This is the lower right side member of a rover's electronics box, 505 mm long; one is needed a year. Measured from its near end, 25 mm square cross rails butt against its inner face at 0 to 25 and 480 to 505, and 25 mm square posts stand on it at the same places. Corner brackets lie on its inner and top faces, with 4.9 mm holes 45 and 64 mm from each end. A suspension pivot housing sits on top, held from below by M6 screws at 212 and 268, and pulls the member up with 140 N, three times that in knocks, against the box's weight at its ends.

Suspension stops with 12 mm shanks stick out sideways at 113 and 384; each takes 640 N vertically, 32.5 mm outside the outer face. A floor below and a wall outside are fixed at 87.5, 252.5 and 417.5 through 3.3 mm holes. Use is outdoors and dry.

The rail has to bend little, take clamped bolts and hold two stops that try to lever themselves out. I use 25 x 25 x 2 tube in 6061-T6, flush with the cross rails, sawn square and drilled in a jig.

At the housing screws a knock gives about 210 N × 200 mm = 42 N m. With the screw holes taken out the section modulus is about 910 mm³, so the stress is 46 MPa.

Each stop's shank passes both side walls through 12.1 mm holes. The walls are 23 mm apart at their middles, so the outer one carries about 1.6 kN, or 65 MPa on 12 x 2 mm. One wall alone could not hold the shank straight.

The housing screws would crush a thin tube. The bottom wall therefore has 10.1 mm holes for sleeves that stand on the top wall, which has 6.6 mm holes for the screws. Bracket holes go through both walls in one pass.

CAD program (CadQuery, mm):

```python
"""Bottom right rail, drawn along x from its middle: the near end is at x = -252.5, the inner face at +y and the top at +z."""

import cadquery as cq

TUBE, TUBE_WALL = 25, 2
BOX_L = 505
FRONT = -240  # the frame's near face
MID_Y = FRONT + BOX_L / 2
BRACKET_HOLES = (20, 39)
BIG_RIVET_HOLE, RIVET_HOLE = 4.9, 3.3
SIDE_RIVETS = (-165, 0, 165)
CRUSH_HOLE = 10.1
CLEAR = {3: 3.4, 4: 4.5, 5: 5.5, 6: 6.6, 8: 9}
HOUSING_BOLT = 28
STOP_Y = (-127, 144)
STOP_SHANK = 12
BOTH = (-1, 1)


def bracket_holes(span):
    """Rivet stations of the brackets in two inside corners that lie span apart."""
    return [end * (span / 2 - s) for end in BOTH for s in BRACKET_HOLES]


def along(stations):
    return [(s, 0) for s in stations]


SIDE_BRACKETS = bracket_holes(BOX_L - 2 * TUBE)
HOUSING_BOLTS = [e * HOUSING_BOLT - MID_Y for e in BOTH]
STOPS = [y - MID_Y for y in STOP_Y]

top = cq.Workplane("XY", origin=(0, 0, TUBE / 2))
underside = cq.Workplane(cq.Plane(origin=(0, 0, -TUBE / 2), xDir=(1, 0, 0), normal=(0, 0, -1)))
outer_face = cq.Workplane("XZ", origin=(0, -TUBE / 2, 0))

tube = (
    cq.Workplane("YZ")
    .rect(TUBE, TUBE)
    .rect(TUBE - 2 * TUBE_WALL, TUBE - 2 * TUBE_WALL)
    .extrude(BOX_L / 2, both=True)
)

# Holes through both walls
tube = tube.copyWorkplane(outer_face).pushPoints(along(SIDE_BRACKETS)).hole(BIG_RIVET_HOLE)
tube = tube.copyWorkplane(top).pushPoints(along(SIDE_BRACKETS)).hole(BIG_RIVET_HOLE)
tube = tube.copyWorkplane(outer_face).pushPoints(along(STOPS)).hole(STOP_SHANK + 0.1)

# Rivet holes in one wall
for face in (underside, outer_face):
    tube = tube.copyWorkplane(face).pushPoints(along(SIDE_RIVETS)).hole(RIVET_HOLE, TUBE_WALL + RIVET_HOLE)

# Holes for crush sleeves that go in at the underside, and for their bolts in the wall opposite
tube = tube.copyWorkplane(underside).pushPoints(along(HOUSING_BOLTS)).hole(CRUSH_HOLE, TUBE_WALL + CRUSH_HOLE)
tube = tube.copyWorkplane(top).pushPoints(along(HOUSING_BOLTS)).hole(CLEAR[6], TUBE_WALL + CLEAR[6])

result = tube
```
